We need the underside of a toy controller, holding two AA cells (14.5 × 50.5 mm at most). Datum: midway between the sticks, on the seam; y away from the player, z up.

- Seam outline, half: (0, 32), (25, 38), (50, 29), (63, −30), (47, −60), (32, −46), (0, −28), flowing. The parts beyond y −30 are the hand grips.
- Front shell's screw bosses: 4.4 mm, ending at z −3.5, at (±43, 24.5) and (±48, −38), for 2.2 × 8 mm screws with 4.2 mm heads.
- Circuit board underside: z −3.3. Its outline, half: (14, 26), (22, 20.5), (48, 19.5), (53, 8), (53, −19), (22, −24), straight between.
- Battery door: 58.7 × 32 × 1.3 mm. A 6 mm tongue at one end hooks behind a 1.5 mm skin. At the other, an 8 mm ear carries a captive 2.2 × 12 mm screw, 32.9 mm from the door's middle, in a 7 mm cup 3.4 mm deep; its head seats 2 mm deep, and its neck is 6.6 mm long.
- Cell contacts: 0.5 mm plates with barbed tabs 3 mm wide; cells at 14.7 mm pitch.

Falls of 850 mm at 120 g. Yearly need: 100,000.

The cells set the shape. Laid side by side across the controller they need a bay of 56.5 × 29.8 mm, contacts included. I put it in a box of 76 × 34.6 mm between y −5 and 29, clear of the grips, so the fingers can close behind them. The box is long enough to take the door's screw ear inside its rim.

ABS at 1.5 mm wall suits the falls and matches a moulded front. Two places differ. The box's long walls are 2.4 to 2.9 mm thick beside the bay, because the door's ledge lies in them; they set the cooling time and may show sink marks. The rim round the door is only 1.1 mm thick, and 0.95 mm at the ear's end. The mould's outer half forms the bay, the door's rebate and the screw wells; the inner half forms the rest, including the space where the tongue hooks on, so no slides are needed.

Two ribs bored 14.6 mm carry the cells. Slots 2.92 mm wide grip the contacts' 3 mm tabs, so these push in without screws. A toy's bay must show its cells' voltage and which way round they go, and a plain floor would show neither. So each cell's outline, at half size and with 1.5 V in it, is sunk 0.3 mm into the floor between the ribs, and its + and − beyond them, near the contacts. The floor keeps 1.2 mm under these marks, and the cells don't rub on them. The cell at y 19 has its + at the door's tongue end, the one at y 5 at the screw's end.

Four wells sink the screw heads and take the front bosses 1 mm deep, which keeps the halves aligned in a fall. Most inside corners are rounded, since a sharp one is where a dropped shell would crack.

CAD program (CadQuery, mm):

```python
"""Controller back shell."""

import math
import cadquery as cq

WALL, RIB, DRAFT, POST_DRAFT = 1.5, 1.2, 1, 0.6
WALL_R, RIB_R, ROOT_R = WALL / 2, RIB / 2, 0.4  # in the corners of shells, in those of thinner walls, and at the roots of ribs and bosses
PLAY = 0.2
PILOT, PILOT_DEPTH, PILOT_MOST, CLEAR_HOLE, BOSS, WELL, SPIGOT = 1.75, 7.5, 10.5, 2.7, 4.4, 5, 1
COVER_SCREW_L = 12
NECK_L = 6.6
DOOR_T, DOOR_LEDGE, DOOR_SCREW, DOOR_CUP, TONGUE = 1.3, 1.1, 4.6, 7, 6  # of the battery door
DOOR_SEAT, DOOR_CUP_H, DOOR_BOSS = 2, 3.4, 4.7  # how deep the screw's head lies, the cup round it, and the boss behind it
PAD = [  # half of it: x, y at the seam, and x, y where the back turns flat
    (0, 32, 0, 27), (15, 33, 15, 28), (25.3, 37.8, 26, 32), (38.4, 35.8, 36.8, 30), (50, 28.7, 45.5, 24), (58, 12, 51.5, 10), (62.3, -9.7, 54, -9.7),
    (62.8, -30.5, 54, -29), (60.8, -48, 53, -43), (55, -58, 50.5, -49.5), (47.5, -60.5, 47, -51), (39.4, -56.6, 42.8, -48.5), (32.2, -46, 37, -40),
    (26, -34, 30, -29), (18.4, -29.5, 20.5, -24.3), (0, -28, 0, -23.3)]
PAD_BACK = -10
PAD_BLEND = 2  # where the back turns flat
PAD_SCREWS, PAD_SEAT = [(43, 24.5), (48, -38)], -3.5
BOX_X, BOX_Y, BOX_Z = 38, (-5.3, 29.3), -36.4  # the cell box on the back
AA_D = 14.3
AA_PITCH = 14.7
AA_BAY = (29.8, 56.5, 16.6)
AA_SADDLE = 15  # from the bay's middle
CONTACT_T = 0.5
CONTACT_TAB = 3
CONTACT_GRIP = 0.08
MARK_DEPTH = 0.3  # of the cells' marks in the bay's floor


def both(points):
    """Each place and its mirror image in x."""
    return [(side * x, *rest) for x, *rest in points for side in ((1, -1) if x else (1,))]


def lean(height, draft=DRAFT):
    return abs(height) * math.tan(math.radians(draft))


def placed(at, body):
    """A body moved to a location."""
    return body.newObject([shape.moved(at) for shape in body.vals()])


def block(x0, x1, y0, y1, z0, z1, draft=DRAFT):
    """A box that has its sizes at z0 and narrows towards z1."""
    rims = [cq.Wire.makePolygon([cq.Vector(x0 + d, y0 + d, z), cq.Vector(x1 - d, y0 + d, z), cq.Vector(x1 - d, y1 - d, z), cq.Vector(x0 + d, y1 - d, z)], close=True)
            for z, d in ((z0, 0), (z1, lean(z1 - z0, draft)))]
    return cq.Workplane(obj=cq.Solid.makeLoft(rims, True))


def post(x, y, d, tip, root, draft=DRAFT):
    """An upright round post that is d across at its tip and widens towards its root."""
    start, way = cq.Vector(x, y, tip), cq.Vector(0, 0, root - tip)
    if not draft:
        return cq.Workplane(obj=cq.Solid.makeCylinder(d / 2, abs(root - tip), start, way))
    return cq.Workplane(obj=cq.Solid.makeCone(d / 2, d / 2 + lean(root - tip, draft), abs(root - tip), start, way))


def rod(d, start, end):
    way = cq.Vector(*end) - cq.Vector(*start)
    return cq.Workplane(obj=cq.Solid.makeCylinder(d / 2, way.Length, cq.Vector(*start), way))


def pocket(x0, x1, y0, y1, z0, z1, draft=DRAFT):
    """A drafted extrusion of a rectangle, from z0 up to z1."""
    return cq.Workplane(origin=((x0 + x1) / 2, (y0 + y1) / 2, z0)).rect(x1 - x0, y1 - y0).extrude(z1 - z0, taper=draft)


def roots_on(body, z):
    """The edges round all that stands free on the floors at that height."""
    floors = [face for face in body.faces("|Z").vals() if abs(face.Center().z - z) < 1e-4]
    return [edge for floor in floors for wire in floor.innerWires() for edge in wire.Edges()]


def seams(body, *parts):
    """The edges of a body that none of its parts had: those where the parts meet."""
    old = cq.Compound.makeCompound([edge for part in parts for edge in part.edges().vals()])
    return [edge for edge in body.edges().vals()
            if any(cq.Vertex.makeVertex(*edge.positionAt(t).toTuple()).distance(old) > 1e-3 for t in (0.3, 0.6))]


def outline(half, z, inset=0.0):
    """The closed, symmetric curve through half of its points, which run from one end of the y axis to the other."""
    points = [cq.Vector(x, y, z) for x, y in half] + [cq.Vector(-x, y, z) for x, y in half[-2:0:-1]]
    turn = 1 if half[0][1] < half[-1][1] else -1
    ways = [(after - before).normalized() for before, after in zip(points[-1:] + points, points[1:] + points[:1])]
    points = [p + cq.Vector(-way.y, way.x, 0) * (turn * inset) for p, way in zip(points, ways)]
    return cq.Wire.assembleEdges([cq.Edge.makeSpline(points, periodic=True, parameters=list(range(len(points) + 1)))])


def between(rows, share):
    return [(x0 + (x1 - x0) * share, y0 + (y1 - y0) * share) for x0, y0, x1, y1 in rows]


def pad_half(depth, wall=0.0):
    """One half of the controller as a solid, from its seam to the flat at that depth; with a wall, the room inside, which runs past the seam."""
    way, rims = math.copysign(1, depth), []
    for share, high, slope in ((0, 0, 0), (0.07, 0.34, 12), (0.24, 0.64, 30), (0.55, 0.87, 55), (1, 1, 80)):
        z = depth * high - way * wall * (math.sin(math.radians(slope)) if 0 < high < 1 else 1 if high else 0.4)
        rims.append(outline(between(PAD, share), z, wall * math.cos(math.radians(slope))))
    return cq.Workplane(obj=cq.Solid.makeLoft(rims))


def screw_well(x, y, mouth, seat):
    """A tube that sinks a screw in from the outside at mouth and takes a boss's tip at seat: its outside, and what is cut from it."""
    way = math.copysign(1, seat - mouth)
    head = seat - way * WALL
    tube = post(x, y, WELL + 2 * RIB, seat + way * SPIGOT, mouth + way * WALL / 2, 0.6)
    room = (
        post(x, y, WELL, head, mouth - way, 0.6)
        .union(post(x, y, CLEAR_HOLE, head - way, seat + way, 0))
        .union(post(x, y, BOSS + PLAY, seat, seat + 2 * way * SPIGOT, 4))
    )
    return tube, room


def pilot(x, y, tip, way, depth=PILOT_DEPTH):
    """A cored hole for a screw, which has its size half way down the thread."""
    depth = min(depth, PILOT_MOST)
    return post(x, y, PILOT - 2 * lean(depth - PILOT_DEPTH / 2, POST_DRAFT), tip + way * depth, tip, POST_DRAFT)


def door_outline(bay, grow):
    """A door over a bay that lies along y, with an ear for the screw at -y."""
    width, length, _ = bay
    return (
        cq.Sketch()
        .rect(width + 2 * (DOOR_LEDGE + grow), length + 2 * (DOOR_LEDGE + grow))
        .vertices()
        .fillet(1.5 + grow)
        .reset()
        .push([(0, -length / 2 - DOOR_SCREW + 2)])
        .slot(4, DOOR_CUP + 1 + 2 * grow, 90)
        .reset()
        .clean()
    )


def bay_walls(bay):
    """What stands round a cell bay inside a shell whose outer face is z = 0."""
    width, length, depth = bay
    screw = -length / 2 - DOOR_SCREW
    ledge = cq.Workplane(origin=(0, 0, WALL / 2)).placeSketch(door_outline(bay, PLAY + RIB)).extrude(DOOR_T + RIB - WALL / 2)
    walls = (
        pocket(-width / 2 - RIB, width / 2 + RIB, -length / 2 - RIB, length / 2 + RIB, WALL / 2, depth + RIB, 0.6)
        .edges("not <Z")
        .fillet(RIB_R + RIB)
        .union(ledge)
    )
    walls = walls.newObject(roots_on(walls, DOOR_T + RIB)).fillet(RIB_R)
    top = DOOR_SEAT + COVER_SCREW_L + 1.6
    return (
        walls
        .union(post(0, screw, DOOR_CUP + 2.8, DOOR_CUP_H + RIB, WALL / 2))
        .union(post(0, screw, DOOR_BOSS, top, 4, POST_DRAFT))
        .union(block(-1.7, 1.7, screw, -length / 2 - RIB / 2, 4, min(top, depth + RIB) - 0.5, POST_DRAFT))  # a rib ties the boss to the bay
    )


def bay_room(bay):
    """What the door's side of the mould forms: the rebate, the bay, the screw's cup, the room that it backs out into and its pilot, and the gate for the tongue."""
    width, length, depth = bay
    screw = -length / 2 - DOOR_SCREW
    return (
        cq.Workplane(origin=(0, 0, -1))
        .placeSketch(door_outline(bay, PLAY))
        .extrude(DOOR_T + 1)
        .union(pocket(-width / 2, width / 2, -length / 2, length / 2, 1, depth, 0.6).edges("not <Z").fillet(RIB_R))
        .union(post(0, screw, DOOR_CUP + 2 * PLAY, DOOR_CUP_H, 1, 0))
        .union(post(0, screw, CLEAR_HOLE - 0.1, DOOR_SEAT + NECK_L, 1, POST_DRAFT))
        .union(pilot(0, screw, DOOR_SEAT + NECK_L - 0.1, 1, COVER_SCREW_L - NECK_L + 0.6))
        .union(block(-TONGUE / 2 - 0.4, TONGUE / 2 + 0.4, length / 2 - 1, length / 2 + DOOR_LEDGE + PLAY, 1, 3.6, 3))
    )


def tongue_room(bay):
    """Over the skin behind the rebate, where the door's tongue hooks on. It runs up the whole wall, so that the core draws out of it."""
    end = bay[1] / 2 + DOOR_LEDGE + PLAY
    return block(-TONGUE / 2 - 0.4, TONGUE / 2 + 0.4, end - 0.15, end + 3, WALL, bay[2] + 2, -POST_DRAFT)


AA_BAY_AT = cq.Location((0, sum(BOX_Y) / 2, BOX_Z), (0, 0, 1), 90)
AA_Z = AA_BAY[2] - AA_D / 2 - 0.3  # the cells' axes in their bay


def pad_wells():
    return [screw_well(x, y, PAD_BACK, PAD_SEAT) for x, y in both(PAD_SCREWS)]


def cell_box(wall=0.0):
    rim = cq.Sketch().rect(2 * (BOX_X - wall), BOX_Y[1] - BOX_Y[0] - 2 * wall).vertices().fillet(5 - wall)
    return cq.Workplane(origin=(0, sum(BOX_Y) / 2, BOX_Z + wall)).placeSketch(rim).extrude(-3 - BOX_Z, taper=-DRAFT)


def contact_places():
    """In the bay: the plus and the minus contact at the tongue's end, then the link at the screw's end; each faces its local -y."""
    end = AA_BAY[1] / 2 - 0.2
    return [cq.Location((AA_PITCH / 2, end, AA_Z)), cq.Location((-AA_PITCH / 2, end, AA_Z)), cq.Location((0, -end, AA_Z), (0, 0, 1), 180)]


def cell_mark():
    """What sinks a cell's mark into a floor at z = 0 that is read from above: its outline at half size round "1.5 V", and beyond the saddles its plus, at +x, and its minus."""
    plane = cq.Workplane(origin=(0, 0, 0.1))
    sink = -0.1 - MARK_DEPTH
    mark = plane.center(-0.5, 0).rect(24.2, 7.2).rect(23, 6).extrude(sink)
    mark = mark.union(plane.center(11.95, 0).rect(1.3, 2.6).extrude(sink))  # the outline's plus end
    for sign in (
            [(-4.6, -2), (-4, -2), (-4, 2), (-4.6, 2), (-5.5, 1.3), (-5.5, 0.6), (-4.6, 1.2)],  # 1
            [(-3.1, -2), (-2.4, -2), (-2.4, -1.3), (-3.1, -1.3)],  # point
            [(-1.4, -2), (0.8, -2), (0.8, 0.5), (-0.8, 0.5), (-0.8, 1.4), (0.8, 1.4), (0.8, 2), (-1.4, 2), (-1.4, -0.1), (0.2, -0.1), (0.2, -1.4), (-1.4, -1.4)],  # 5
            [(3.6, -2), (4.2, -2), (5.4, 2), (4.75, 2), (3.9, -0.95), (3.05, 2), (2.4, 2)]):  # V
        mark = mark.union(plane.polyline(sign).close().extrude(sink))
    mark = mark.union(plane.pushPoints([(20.5, 0), (-20.5, 0)]).rect(5, 0.8).extrude(sink))
    return mark.union(plane.center(20.5, 0).rect(0.8, 5).extrude(sink))


def pad_back(wall=0.0):
    """The back half, blended into its flat."""
    return pad_half(PAD_BACK, wall).edges("<Z").fillet(PAD_BLEND)


def back_room():
    """Inside the back shell and its cell box, round the outside of the bay."""
    width, length, depth = AA_BAY
    bay = placed(AA_BAY_AT, pocket(-width, width, -length / 2 - WALL, length / 2 + WALL, 0, depth + WALL, 0.6))
    bay = bay.edges(">Z and |Y").fillet(RIB_R + WALL)
    box = cell_box(WALL)
    room = box.cut(bay)
    box = room.newObject(seams(room, box, bay) + room.edges("<Z").vals()).fillet(WALL_R)
    pad = pad_back(WALL)
    room = box.union(pad)
    return room.newObject(seams(room, box, pad)).fillet(WALL)


width, length, depth = AA_BAY
pad, box = pad_back(), cell_box()
shell = pad.union(box)
shell = shell.newObject(seams(shell, pad, box)).fillet(WALL_R)
shell = shell.cut(back_room())
shell = shell.union(placed(AA_BAY_AT, bay_walls(AA_BAY)).intersect(cell_box(WALL / 2)))

wells = pad_wells()
skin = pad_half(PAD_BACK, WALL / 2)
for tube, _ in wells:
    shell = shell.union(tube.intersect(skin))
shell = shell.newObject([edge for edge in roots_on(shell, PAD_BACK + WALL) if edge.geomType() == "CIRCLE" and edge.IsClosed()]).fillet(ROOT_R)
shell = shell.cut(placed(AA_BAY_AT, bay_room(AA_BAY)))
for _, room in wells:
    shell = shell.cut(room)
shell = shell.cut(placed(AA_BAY_AT, tongue_room(AA_BAY)))

# saddles for the cells
saddle = block(-width / 2 - 0.3, width / 2 + 0.3, -WALL / 2, WALL / 2, depth + 0.3, depth - 4)
saddles = placed(AA_BAY_AT, saddle.translate((0, -AA_SADDLE, 0)).union(saddle.translate((0, AA_SADDLE, 0))))
bare = shell
shell = bare.union(saddles)
shell = shell.newObject([edge for edge in seams(shell, bare, saddles) if edge.Center().z > BOX_Z + depth - 3.9]).fillet(ROOT_R)
for x in (AA_PITCH / 2, -AA_PITCH / 2):
    shell = shell.cut(placed(AA_BAY_AT, rod(AA_D + 0.3, (x, -AA_SADDLE - 2, AA_Z), (x, AA_SADDLE + 2, AA_Z))))

# slots that grip the contacts' tabs
slot = block((CONTACT_GRIP - CONTACT_TAB) / 2, (CONTACT_TAB - CONTACT_GRIP) / 2, -CONTACT_T, 0, 5, 12, 0)
for at in contact_places():
    shell = shell.cut(placed(AA_BAY_AT * at, slot))

# which way round the cells go
mark = cell_mark().rotate((0, 0, 0), (1, 0, 0), 180)
for side in (1, -1):
    shell = shell.cut(placed(AA_BAY_AT * cq.Location((side * AA_PITCH / 2, 0, depth), (0, 0, 1), 90 * side), mark))

result = shell
```
